On a robot's lift, a robot arm stands on top of an upright that this part forms. Its lower end is zero and its upper end is at 346 mm. A round pedestal with an 82.15 mm plug, 12 mm long, enters the top. From behind, two aluminium side plates 4.76 mm thick, with 41.3 mm between them, are welded to it from 0 to 314 mm. The arm can put 150 N m into it in any direction. Four leads, up to 2.1 mm thick, enter from the rear at 37 mm through a bought grommet for an 18 mm hole, and fold to and fro inside, 60 mm wide, as slack for lifting the arm off. The post travels through a round opening of 100.25 mm in a cover, which runs on to the rear as a slot 57.8 mm wide for the side plates. We build 100 a year.

The slack leads, not the load, decide the size. They need a clear bore wider than 60 mm, and the cover's opening allows less than 100 mm outside. Standard 6061 tube of 95.25 mm with a 6.35 mm wall gives an 82.55 mm bore, 0.4 mm over the pedestal's plug, and 2.5 mm of air in the opening.

Strength is ample: the section modulus is about 37,000 mm³, so 150 N m gives 4 MPa, which leaves plenty for the softened metal beside the welds. The thick wall also makes the long welds to 4.76 mm plates easier to run without burning through.

A round section carries the arm's moment equally in all directions. The tube is sawn to 346 mm and drilled once, 18 mm through the rear wall only, 37 mm from the lower end. A wall 0.2 mm over size, which the mill's tolerance allows, already uses up the 0.4 mm over the plug, so a tube that comes in tight is bored to 82.55 mm for the top 13 mm. Paint comes after welding.

The part in build123d (millimetres):

```python
"""Lift post."""

from build123d import *

LEAD_HOLE = 18
POST_D = 95.25
POST_WALL = 6.35
POST_Z = (788, 1134)
POST_LEAD_Z = 825
UP = (Align.CENTER, Align.CENTER, Align.MIN)
DOWN = (Align.CENTER, Align.CENTER, Align.MAX)
CUT = Mode.SUBTRACT


def across(y):
    """The (x, z) plane at y; it looks to the rear."""
    return Plane.XZ.offset(-y)


def drill(plane, spots, d, depth):
    """Holes into the face that lies on the plane."""
    with Locations(*[plane.location * Pos(*spot) for spot in spots]):
        Cylinder(d / 2, depth, align=DOWN, mode=CUT)


def round_tube(d, wall, length):
    with BuildPart() as tube:
        Cylinder(d / 2, length, align=UP)
        Hole(d / 2 - wall)
    return tube.part


with BuildPart() as post:
    add(round_tube(POST_D, POST_WALL, POST_Z[1] - POST_Z[0]))
    drill(across(-POST_D / 2), [(0, POST_LEAD_Z - POST_Z[0])], LEAD_HOLE, 10)

result = post.part
```
